- The underside of a drone's right wing panel; front and rear panels are alike.
- Datum: leading edge of the root section; x aft, y outboard.
- Section: chord 108 mm at y 0, 88 at y 404, swept 16.3°. The underside is flat from 25% of chord aft and curves up to a nose 5.3% of chord high, where the upper skin meets it.
- Covers y 19 to 404. It is bonded to a foam core and to a rib at each end.
- A flap hinges at 56% of chord, from y 25 to 305.
- The fixed wing root ends at y 19 ahead of the hinge line, and fills the section out to y 23.4 behind it.
- A servo frame with its cover, 29 x 40 mm with 3 mm corners, comes flush with the surface. It lies 5.5 to 34.5 mm ahead of the hinge line, centred along it 11.75 mm inboard of y 78.
- Lift: 17 N net on the panel; a separate spar takes the bending.
- Spray, sun, grass landings. 200 a year.

Seventeen newtons over 0.04 m² is about 430 Pa, and foam backs the sheet almost everywhere, so the skin only has to hold the shape and resist knocks. Half a millimetre of polycarbonate does that without much weight.

The nose curls up tightly within a few millimetres, and flat sheet would spring away from it while the adhesive sets. The draw is shallow, though, and open to one side, which suits vacuum forming on a cheap tool. One tool serves both right panels. Splitting the wing at the nose keeps each skin free of undercuts; I leave 0.2 mm between the two edges for adhesive.

A router trims the outline and the openings. The edge stops 0.8 mm ahead of the hinge line, and the notch runs from the skin's inner end, where it clears the fixed root, to y 306.6, which leaves 1.6 mm at the flap's end. Beyond it the skin continues to the trailing edge. The servo opening is 0.3 mm larger than the frame all round. Paint protects the polycarbonate from the sun.

The part in FreeCAD (millimetres):

```python
"""Right lower skin."""

import math
import FreeCAD as App
import Part
from FreeCAD import Vector

PANEL_SPAN = 404
ROOT_CHORD = 108
TIP_CHORD = 88
SWEEP = 16.3
FOIL_NOSE, FOIL_TAIL = 0.053, 0.013  # heights in chords
FOIL_UPPER = [(0.006, 0.07), (0.025, 0.089), (0.07, 0.111), (0.14, 0.128), (0.25, 0.135), (0.37, 0.127), (0.5, 0.107)]  # straight from there on
FOIL_LOWER = [(0.006, 0.038), (0.025, 0.023), (0.07, 0.01), (0.15, 0.002), (0.25, 0)]
SKIN_T = 0.5
SKIN_JOINT = 0.2
SEAM_V = 19
SEAM_GAP = 0.3
HINGE_AT = 0.56
HINGE_GAP = 0.8
FLAP_TO = 305
FLAP_END_GAP = 1.6
STRIP_T = 0.3
HORN_V = 78
SERVO_SIZE = (23.5, 17.5, 8)
SERVO_GAP = 3
FRAME_FROM = -34.5
FRAME_TO = -5.5
FRAME_LENGTH = 40
COVER_T = 0.8


def tan(degrees):
    return math.tan(math.radians(degrees))


def chord(v):
    return ROOT_CHORD + (TIP_CHORD - ROOT_CHORD) * v / PANEL_SPAN


def foil_point(along, high, v):
    return Vector(v * tan(SWEEP) + along * chord(v), v, high * chord(v))


BACK_SLOPE = (FOIL_UPPER[-1][1] - FOIL_TAIL) / (1 - FOIL_UPPER[-1][0])


def back_point(along, v):
    """On the straight rear part of the upper surface."""
    return foil_point(along, FOIL_TAIL + (1 - along) * BACK_SLOPE, v)


def hermite_spline(points, tangents, steps):
    """A cubic spline with the given point and derivative at each step."""
    poles = [points[0]]
    for i in range(len(points) - 1):
        third = (steps[i + 1] - steps[i]) / 3
        poles.append(points[i] + tangents[i] * third)
        poles.append(points[i + 1] - tangents[i + 1] * third)
    poles.append(points[-1])
    mults = [4] + [2] * (len(points) - 2) + [4]
    spline = Part.BSplineCurve()
    spline.buildFromPolesMultsKnots(poles, mults, steps, False, 3)
    return spline.toShape()


def foil_side(v, inset=0.0, nose_gap=0.0):
    """The lower side of the section at v, from nose to tail: a spline and a straight.

    Returns the two edges and the end points of the side.
    """
    rows = [(0, FOIL_NOSE), *FOIL_LOWER]
    points = [foil_point(*row, v) for row in rows]
    ways = [Vector(0, 0, -1)]
    for a, b, c in zip(points, points[1:], points[2:]):
        before, after = b - a, c - b
        way = before * (1 / before.Length ** 2) + after * (1 / after.Length ** 2)
        ways.append(way.normalize())
    ways.append(Vector(1, 0, 0))
    moved = [p + Vector(-t.z, 0, t.x) * inset for p, t in zip(points, ways)]
    moved[0] = moved[0] - Vector(0, 0, nose_gap)
    steps = [0.0]
    for a, b in zip(rows, rows[1:]):
        steps.append(steps[-1] + math.dist(a, b))
    spline = hermite_spline(moved, [t * chord(v) for t in ways], steps)
    end = Vector(foil_point(1, 0, v).x, v, moved[-1].z)
    return [spline, Part.makeLine(moved[-1], end)], moved[0], end


def closed(first, second):
    """Two sides of a section, joined at nose and tail."""
    first_edges, first_nose, first_tail = first
    second_edges, second_nose, second_tail = second
    tail = Part.makeLine(first_tail, second_tail)
    nose = Part.makeLine(second_nose, first_nose)
    return Part.Wire([*first_edges, tail, *second_edges[::-1], nose])


def plan_prism(outline, w0=-5.0, w1=25.0):
    """A prism over corners given as (chords aft, mm further aft, v)."""
    points = [foil_point(along, 0, v) + Vector(more, 0, w0) for along, more, v in outline]
    return Part.Face(Part.makePolygon(points + points[:1])).extrude(Vector(0, 0, w1 - w0))


def flap_bay():
    gap = -HINGE_GAP / HINGE_WAY.y
    return plan_prism([(HINGE_AT, gap, -20), (1, 5, -20), (1, 5, FLAP_TO + FLAP_END_GAP), (HINGE_AT, gap, FLAP_TO + FLAP_END_GAP)])


def square_to(y_dir, origin, z_dir=Vector(0, 0, 1)):
    x_dir = y_dir.cross(z_dir).normalize()
    return App.Placement(origin, App.Rotation(x_dir, y_dir, x_dir.cross(y_dir), "XYZ"))


HINGE_WAY = (back_point(HINGE_AT, PANEL_SPAN) - back_point(HINGE_AT, 0)).normalize()
FLAP_TOP = square_to(HINGE_WAY, back_point(HINGE_AT, HORN_V), (back_point(1, 0) - back_point(HINGE_AT, 0)).cross(HINGE_WAY))
HINGE = square_to(HINGE_WAY, FLAP_TOP.multVec(Vector(0, 0, STRIP_T / 2)))
HINGE_HEIGHT = HINGE.Base.z
FRAME = HINGE * App.Placement(Vector(0, -SERVO_GAP - SERVO_SIZE[1] / 2, COVER_T - HINGE_HEIGHT), App.Rotation())


def servo_window(margin, depth):
    length = FRAME_LENGTH + 2 * margin
    window = Part.makeBox(FRAME_TO - FRAME_FROM + 2 * margin, length, depth, Vector(FRAME_FROM - margin, -length / 2, -3))
    corners = [e for e in window.Edges if e.BoundBox.ZLength > depth / 2]
    return window.makeFillet(3 + margin, corners).transformed(FRAME.toMatrix())


sections = [closed(*(foil_side(v, inset, SKIN_JOINT / 2) for inset in (0, SKIN_T))) for v in (SEAM_V + SEAM_GAP, PANEL_SPAN - SEAM_GAP)]
skin = Part.makeLoft(sections, True, True)
skin = skin.cut(flap_bay())
skin = skin.cut(servo_window(0.3, 4))

result = skin
Part.show(result)
```
